A lithium cell in a robot's base keeps the position counts, and a fitter changes it every few years through a window in the connector plate. Design what closes that window.

All positions are from the window's centre, x across and y up.
- The window is 70 x 24 mm, in an upright 5 mm steel plate with M4 threads at (±52, ±11).
- Two stud ends, flush with the plate, come through at (±41, 10). They must be sealed as well.
- A 2 mm rubber gasket goes between, and is squeezed to 1.6 mm.
- Screw heads limit the width to 119 mm. A connector's levers begin 23 mm below the centre, and the plate ends 32 mm above it.
- Dust and coolant splash; opened with one hex key.
- 300 a year.

This is a flat lid that has to squeeze a gasket evenly. I cut it by laser from 6 mm S235, which needs no bends or tooling. The screws stand 104 mm apart, and that sets the thickness. Solid rubber with a modulus of about 3 MPa pushes back with 0.6 MPa when squeezed by a fifth, or 8.4 N/mm on the two 7 mm bands. That would bow a 3 mm lid by 0.7 mm, where the gasket is squeezed by only 0.4 mm, so the middle would lose most of its squeeze and could leak. At 6 mm the bow is 0.09 mm. The lid takes M4 x 12 screws, which reach 4.4 mm into the plate's threads. The seal in the middle is still to be tested with splash.

The outline is 114 x 38 mm. The width takes in the screws at ±52 with 5 mm beyond their centres, and so also covers the stud ends at ±41. It leaves 2.5 mm to the screw heads at each side. The half height of 19 mm gives the gasket a 7 mm band above and below the window, and stays 4 mm clear of the levers.

Four 4.5 mm holes take the M4 screws. The corners are rounded to 4 mm. Tumbling takes the burrs off, since a fitter handles the lid, and zinc plating protects it from splash.

The model, in CadQuery:

```python
"""Battery hatch."""

import cadquery as cq


def grid(u, v):
    return [(-u, -v), (u, -v), (u, v), (-u, v)]


CLEAR = {3: 3.4, 4: 4.5, 5: 5.5, 6: 6.6, 8: 9, 10: 11, 12: 13.5, 14: 15.5}
HATCH = (114, 38)
HATCH_T = 6  # stiff enough to squeeze the gasket midway between the screws
HATCH_SPOTS = grid(52, 11)


result = (
    cq.Workplane("XY")
    .box(*HATCH, HATCH_T, centered=(True, True, False))
    .edges("|Z")
    .fillet(4)
    .faces(">Z")
    .workplane(origin=(0, 0, HATCH_T))
    .pushPoints(HATCH_SPOTS)
    .hole(CLEAR[4])
)
```
